Design the output of a small servo: wheel and shaft, 0.44 N m at stall, ±90° of travel, outdoors. z=0 at its lower end, in millimetres.

- Bearings: 4×9×2.5, outer ring fixed in the part from z=0; 6×10×2.5, inner ring slipped on at z=8.2, with 0.2 end play.
- Driving pinion 8.252 toward -x: hardened, 11 teeth, module 0.4, 20°, shift +0.55, z=2.3 to 4.95; ratio 30:11. On its axis a ⌀10.26 wheel turns at z=4.95 to 7.85.
- Split, springy sensor blade 1.13×2.2 enters from below, z=2.45 to 4.35; at mid-travel its width lies along y.
- O-ring, bore 6, round the shaft at z=11.25.
- Top: 25-tooth spline ⌀5.9, module 0.22, z=11.8 to 15.7, M3 centre thread.
- Housing posts, from radius 4.85 and z=5.05 up, must stop it at ±95°; ceiling z=8.2.

Radius limit 6.35. Our finest hob is module 0.3. 100,000 a year.

The spline is too fine for our hobs, and the stop, the blade's slot and the wheel would each need another operation. Metal injection moulding forms them together. I use 420 stainless steel, tapped soft and then hardened, because the teeth carry 440 / 6 = 73 N against a hard pinion. Only the two bearing seats are ground.

- The wheel has 30 teeth, shift -0.42, 2.35 mm wide. Roots are rounded to 0.15 mm against cracks.
- A ⌀10.5 skirt below it holds the lower bearing in a ⌀8.99 seat.
- The neighbouring wheel leaves 3.12 mm from the shaft's axis. The neck is therefore ⌀6.05, and the upper bearing's ⌀6.9 shoulder is only a 120° sector, which stays clear of that wheel even at the stops.
- The stop is a solid lug 3 mm wide. A pin small enough to fit would bend.
- The slot is 1.1 mm wide, so the springy blade sits without play.
- The M3 thread is 6.7 mm deep, for horns with a thin web.

CAD program (CadQuery, mm):

```python
"""Output gear, built from z=0 at its lower end. SHAFT_TIP and the names in _Z are heights in the servo, where that end lies at OUTPUT_Z."""

import math
import cadquery as cq


class Gear:
    def __init__(self, module, teeth, shift, tip_d, thinning, angle=20):
        self.module, self.teeth, self.shift = module, teeth, shift
        self.tip_d, self.thinning, self.angle = tip_d, thinning, angle


LEAD_IN = 0.3
HOUSING_Z = 26
COARSE = 0.4
OUTPUT_WHEEL = Gear(COARSE, 30, -0.42, 12.46, 0.03)
EDGE = 0.1
SLIP = 0.01
LIGHT_PRESS = 0.01
END_PLAY = 0.2
SPLINE = Gear(0.22, 25, 0, 5.9, 0.03, 30)  # the hobby servos' 25-tooth spline of 5.9 mm
SPLINE_Z, SHAFT_TIP, SPLINE_LEAD = 29.6, 33.5, 0.2
OUTPUT_Z, SKIRT_D, SKIRT_H, OUTPUT_T = 17.8, 10.5, 2.3, 2.35
ROOT_R = 0.15  # the moulded wheel's tooth roots are rounded, as a hob would leave them
NECK_D, SHOULDER_D, SHOULDER_ANGLE = 6.05, 6.9, 120  # the upper bearing's shoulder is a sector, which the wheel on the pinion's axis passes
UPPER_BEARING, UPPER_BEARING_Z = (6, 10, 2.5), HOUSING_Z  # MR106: bore, outside, width
LOWER_BEARING = (4, 9, 2.5)
RING_LAND, RING_RELIEF = 0.55, 0.15  # a shoulder bears on one ring only
STOP_L = 6.05
STOP_W = 3
STOP_H = 3.15
SLOT_W, SLOT_L, SLOT_DEPTH = 1.1, 2.3, 1.9  # takes the potentiometer's blade
TAP_D = 3
TAP_DRILL = 2.5
TAP_DEPTH = 6.7
TAP_DRILL_DEPTH = 7.6
SLOT_Z = OUTPUT_Z + LOWER_BEARING[2] + RING_RELIEF


def level(z):
    return cq.Workplane("XY", origin=(0, 0, z))


def lean(height, angle):
    return height * math.tan(math.radians(angle))


def polar(r, degrees):
    return r * math.cos(math.radians(degrees)), r * math.sin(math.radians(degrees))


def root_d(gear):
    return gear.module * (gear.teeth + 2 * gear.shift - 2.5)


def flank(gear, inner_d):
    """Radius and half angle of a tooth at five points of its involute."""
    alpha, pitch_d = math.radians(gear.angle), gear.module * gear.teeth
    base_d = pitch_d * math.cos(alpha)
    half = (math.pi / 2 + 2 * gear.shift * math.tan(alpha)) / gear.teeth - gear.thinning / pitch_d + math.tan(alpha) - alpha
    start, end = (math.sqrt((max(d, base_d) / base_d) ** 2 - 1) for d in (inner_d, gear.tip_d))
    rolls = [math.sqrt(start ** 2 + (end ** 2 - start ** 2) * k / 4) for k in range(5)]
    return [(base_d / 2 * math.hypot(1, t), math.degrees(half - t + math.atan(t))) for t in rolls]


def toothed(gear, z):
    """The outline of a gear at height z, with a tooth on +x."""
    root_r, pitch = root_d(gear) / 2, 360 / gear.teeth
    points = flank(gear, 2 * root_r)
    (foot_r, foot), (mid_r, mid), (tip_r, tip) = points[::2]
    outline = level(z).moveTo(*polar(root_r, -foot))
    for a in (k * pitch for k in range(gear.teeth)):
        if foot_r > root_r + 1e-6:
            outline = outline.lineTo(*polar(foot_r, a - foot))
        outline = (
            outline.threePointArc(polar(mid_r, a - mid), polar(tip_r, a - tip))
            .threePointArc(polar(tip_r, a), polar(tip_r, a + tip))
            .threePointArc(polar(mid_r, a + mid), polar(foot_r, a + foot))
        )
        if foot_r > root_r + 1e-6:
            outline = outline.lineTo(*polar(root_r, a + foot))
        outline = outline.threePointArc(polar(root_r, a + pitch / 2), polar(root_r, a + pitch - foot))
    return outline.close()


def round_piece(points):
    """A round piece, from the (radius, z) corners of its half section."""
    return cq.Workplane("XZ").polyline(points).close().revolve(360, (0, 0), (0, 1))


def rounded_slot(width, length, radius):
    return cq.Sketch().rect(width, length).vertices().fillet(radius)


def output_blank():
    """The output gear without its tapped hole, standing on its skirt."""
    bore, outside, width = LOWER_BEARING
    seat_r, relief_r, journal_r = (outside - LIGHT_PRESS) / 2, outside / 2 - RING_LAND, (UPPER_BEARING[0] - SLIP) / 2
    face, spline_r = SKIRT_H + OUTPUT_T, SPLINE.tip_d / 2
    slot, shoulder, spline, tip = (z - OUTPUT_Z for z in (SLOT_Z, UPPER_BEARING_Z - END_PLAY, SPLINE_Z, SHAFT_TIP))
    # Spline, with a lead-in
    splined = toothed(SPLINE, spline).extrude(tip - spline).cut(
        round_piece([(spline_r - SPLINE_LEAD, tip), (spline_r + SPLINE_LEAD, tip - 2 * SPLINE_LEAD), (spline_r + SPLINE_LEAD, tip)])
    )
    # Skirt, wheel, neck and journal
    skirt = level(0).circle(SKIRT_D / 2).extrude(SKIRT_H)
    wheel = (
        toothed(OUTPUT_WHEEL, SKIRT_H)
        .extrude(OUTPUT_T)
        .edges("|Z")
        .filter(lambda e: math.hypot(e.Center().x, e.Center().y) < root_d(OUTPUT_WHEEL) / 2 + EDGE)
        .fillet(ROOT_R)
    )
    neck = round_piece([(0, face), (NECK_D / 2 + LEAD_IN, face), (NECK_D / 2, face + EDGE), (NECK_D / 2, shoulder), (0, shoulder)])
    journal = round_piece([(0, shoulder), (journal_r, shoulder), (journal_r, spline - LEAD_IN), (spline_r + SLIP, spline), (0, spline)])
    # The upper bearing's shoulder
    sector = (
        level(face)
        .lineTo(*polar(SHOULDER_D / 2, -SHOULDER_ANGLE / 2))
        .threePointArc((SHOULDER_D / 2, 0), polar(SHOULDER_D / 2, SHOULDER_ANGLE / 2))
        .close()
        .extrude(shoulder - face)
    )
    # The stop is a lug, since a pin that fits here would bend
    stop = level(face).center(STOP_L / 2, 0).rect(STOP_L, STOP_W).extrude(STOP_H)
    gear = skirt.union(wheel).union(neck).union(journal).union(splined).union(sector).union(stop)
    # The lower bearing's seat, and the slot for the potentiometer
    seat = round_piece([(0, 0), (seat_r + EDGE, 0), (seat_r, LEAD_IN), (seat_r, width), (relief_r, width), (relief_r, slot), (0, slot)])
    blade = level(slot).placeSketch(rounded_slot(SLOT_W, SLOT_L, 0.2)).extrude(SLOT_DEPTH)
    blade_lead = (
        level(slot)
        .placeSketch(rounded_slot(SLOT_W + 2 * LEAD_IN, SLOT_L + 2 * LEAD_IN, 0.2 + LEAD_IN))
        .extrude(LEAD_IN, taper=45)
    )
    return gear.cut(seat).cut(blade).cut(blade_lead)


tip = SHAFT_TIP - OUTPUT_Z
drilled = tip - TAP_DRILL_DEPTH
# M3 for the horn's screw
tapped_hole = round_piece([(0, tip), (TAP_D / 2 + 0.2, tip), (TAP_D / 2, tip - 0.2), (TAP_D / 2, tip - TAP_DEPTH), (TAP_DRILL / 2, tip - TAP_DEPTH),
                           (TAP_DRILL / 2, drilled), (0, drilled - lean(TAP_DRILL / 2, 31))])

result = output_blank().cut(tapped_hole)
```
